- Carries the switches and the mains inlet of a 22 kW site machine. It must come off with everything on it.
- Datum: the recess's lower rear corner. The recess is 235 mm long inside; its top rises from 212 mm at the rear to 244, and the upper front corner is cut off by about 17 mm each way.
- Frame behind: M4 threads at (7, 9), (7, 119), (7, 199), (225, 9), (225, 86), (225, 214). Its opening spans 14 to 214 along, from 9 up to 205 at the rear and 233 in front.
- To fit: a 63 A inlet (70 mm body, 100 mm flange, M5 on an 83 mm square); a main switch (22 mm neck, two 4 mm pegs 22 mm off centre both ways, 64 mm plate); two snap-in meters (59 × 30 mm body, 64 × 35 mm face); a lamp and two keyed selectors (22 mm, on legend plates of 27 × 38 mm); a breaker (48 × 68 mm body, 60 × 96 mm flange, M4 screws 84 mm apart); on the back, an M6 stud for the plate's earth lead.
- Rain, gloves, heavy plugs. 120 a year.

Eight fittings share an opening 200 mm long, so their flanges settle the layout. The inlet goes low at the rear, centred at (63, 57), where its heavy cable hangs clear of the switches. The breaker sits beside it with 8 mm between flanges. Above are the meters at the rear, then the lamp and selectors, and the main switch at the top front, where a gloved hand finds it.

I use 2 mm DC01, laser-cut with its openings; the two holes for clinch nuts are drilled. The thickness suits the meters' spring catches. The outline follows the recess with 1 to 1.5 mm of play.

Selectors get 22.3 mm holes with a 3.2 mm notch for their keys, and the main switch gets two peg holes, so neither can turn with its knob. The breaker's two screws go into clinch nuts. Six 4.5 mm holes match the frame, and six screws release the plate with its fittings, still on their leads. It is powder-coated. The earth stud, which the program leaves out, is welded to the back at (197, 109) before coating and masked, so that its lug meets bare metal. Without it a loose mains lead could make the plate live.

CAD program (build123d, mm):

```python
"""Control plate, seen from outside: x runs forward, y up, z outward from its back. The recess's lower rear corner lies at (191, 371)."""

from build123d import *

SIDES = (-1, 1)  # signs for the two sides of a centre
Z = Vector(0, 0, 1)
SHEET = 2
CLEAR = {3: 3.4, 4: 4.5, 5: 5.5, 6: 6.6, 8: 9, 10: 11, 12: 13, 16: 17.5}
CLINCH = {4: (5.4, 7.9, 2), 6: (8.7, 11, 4)}  # hole, body, height
CLINCH_HOLE = {d: size[0] for d, size in CLINCH.items()}
RECESS_Z = 371
VISOR = [(191, 585), (338, 617), (410, 617), (428, 600), (428, RECESS_Z)]
CONTROL_SCREWS = [(198, 570), (198, 490), (198, 380), (416, 585), (416, 457), (416, 380)]
INLET = (254, 428)
INLET_HOLES = 83
METERS, METER = [(239, 548), (239, 506)], (64, 35, 30)
PILOT, SWITCH, KNOBS, OUTLET = (293, 539), (346, 562), [(313, 500), (352, 505)], (342, 430)
OUTLET_BODY = (48, 68)
OUTLET_HOLES = 84
PANEL_HOLE = 22.3
PANEL_KEY = (3.2, 24.1)  # IEC 60947-5-1: width of the key notch, and the hole's size over it
SWITCH_PEGS, PEG_D = [(s * 22, s * 22) for s in SIDES], 4  # they keep the main switch from turning


def grid(length, width, centre=(0, 0)):
    return [(centre[0] + i * length / 2, centre[1] + j * width / 2) for i in SIDES for j in SIDES]


def outline(points):
    """A flat outline; a third number rounds that corner."""
    with BuildSketch() as flat:
        Polygon(*[p[:2] for p in points], align=None)
        for x, y, r in (p for p in points if len(p) == 3):
            fillet(flat.vertices().sort_by_distance((x, y, 0))[0], r)
    return flat.sketch


def flat_plate(points, thickness, *holes):
    """A cut plate; each set of holes is (places, diameter)."""
    with BuildPart() as part:
        with BuildSketch():
            add(outline(points))
            for places, d in holes:
                with Locations(*places):
                    Circle(d / 2, mode=Mode.SUBTRACT)
        extrude(amount=thickness)
    return part.part


def inset(points, by):
    """An open line of points, moved to its left."""
    ways = [(Vector(*b) - Vector(*a)).normalized() for a, b in zip(points, points[1:])]
    pairs = zip([ways[0], *ways], [*ways, ways[-1]])
    return [tuple(Vector(*p) + Z.cross(u + v) * (by / (1 + u.dot(v))))[:2] for p, (u, v) in zip(points, pairs)]


def key_notches(points):
    """Beside the round holes of switches that are turned."""
    width, over = PANEL_KEY
    with BuildSketch() as notches:
        with Locations(*points):
            Rectangle(over - PANEL_HOLE / 2, width, align=(Align.MIN, Align.CENTER))
    return notches.sketch


def control_outline():
    (_, top), *points, (front, _) = inset(VISOR, -SHEET - 1.5)
    rear, low = VISOR[0][0] + 1, RECESS_Z + 1
    return [(rear, low), (rear, top), *points, (front, low)]


INLET_SCREWS = grid(INLET_HOLES, INLET_HOLES, INLET)
OUTLET_SCREWS = [(OUTLET[0], OUTLET[1] + s * OUTLET_HOLES / 2) for s in SIDES]
METER_CUT = (METER[0] - 5, METER[1] - 5)

pegs = [(SWITCH[0] + x, SWITCH[1] + y) for x, y in SWITCH_PEGS]
with BuildPart() as part:
    add(flat_plate(control_outline(), SHEET, (CONTROL_SCREWS, CLEAR[4]), (INLET_SCREWS, CLEAR[5]), (OUTLET_SCREWS, CLINCH_HOLE[4]), ([INLET], 71), ([PILOT, SWITCH, *KNOBS], PANEL_HOLE), (pegs, CLEAR[PEG_D])))
    with BuildSketch():
        add(key_notches(KNOBS))
        with Locations(*METERS):
            Rectangle(METER_CUT[0] + 0.4, METER_CUT[1] + 0.4)
        with Locations(OUTLET):
            Rectangle(OUTLET_BODY[0] + 1, OUTLET_BODY[1] + 1)
    extrude(amount=SHEET, mode=Mode.SUBTRACT)

result = part.part
```
